Power button for the rear of a small desk device: it passes a finger's push to a switch behind the panel. Distances run outward from the switch's front face, in mm.

- Switch plunger: 3.5 across, tip at 3.25, travel 0.25, force 1.6 N. The switch has its own return spring and stop.
- Panel: from 2.2 to 4.0, with a round hole 6.5 across on the plunger's axis.
- Circuit board: its surface lies 4.0 below that axis.
- The button is put on the switch before the board slides up to the panel from inside. Afterwards it must not come out through the hole.
- It must be easy to find by touch.
- 60,000 a year, indoors.

The switch already guides, stops and returns, so the button only has to sit on its plunger. A socket 3.44 mm across grips the 3.5 mm plunger by 0.06 mm and has a small lead-in. Its floor meets the plunger's tip.

The stem is about 5.8 mm across, which leaves 0.35 mm all round in the hole, so it does not rub. It ends 1.3 mm outside the panel with a rounded edge, for the fingertip.

A flange 7.4 mm across is wider than the hole and keeps the button captive, yet clears the board by 0.3 mm. It sits 0.7 mm from the switch and the stroke is 0.25 mm, so it never blocks the press.

It is moulded in ABS. The core forms the socket, and the gate hides on the flange.

The model, in FreeCAD:

```python
"""Button. Its z runs outward from the flange's inner face, which lies 0.7 outside the switch's front face.

SWITCH_FRONT and SWITCH_TIP are counted from a line inside the switch, 2.6 behind its front face.
"""

import math
import FreeCAD as App
import Part
from FreeCAD import Vector

DRAFT = 0.7  # degrees, on ribs and bosses
SWITCH_FRONT = 2.6
SWITCH_TIP = 5.85
PLUNGER_D = 3.5
BUTTON_D, BUTTON_L, BUTTON_FLANGE, BUTTON_GRIP = 5.8, 4.6, (7.4, 1.0), 0.06  # the flange keeps it captive, 0.5 behind the panel
BUTTON_BACK = 0.7  # free between flange and switch


def tan(degrees):
    return math.tan(math.radians(degrees))


def boss(at, d, root, tip, draft=DRAFT):
    """A round boss, d across at its tip and drafted from there to its root."""
    wide = d / 2 + (tip - root) * tan(draft)
    return Part.makeCone(wide, d / 2, tip - root, Vector(at[0], at[1], root))


button = Part.makeCylinder(BUTTON_FLANGE[0] / 2, BUTTON_FLANGE[1])
button = button.fuse(boss((0, 0), BUTTON_D - 0.1, BUTTON_FLANGE[1], BUTTON_L)).removeSplitter()
button = button.makeFillet(0.6, [e for e in button.Edges if e.CenterOfMass.z > BUTTON_L - 0.01])

depth, r = SWITCH_TIP - SWITCH_FRONT - BUTTON_BACK, (PLUNGER_D - BUTTON_GRIP) / 2
socket = Part.makeCone(r + 0.3, r, 0.3).fuse(Part.makeCylinder(r, depth - 0.3, Vector(0, 0, 0.3)))
button = button.cut(socket.removeSplitter())

result = button
Part.show(result)
```
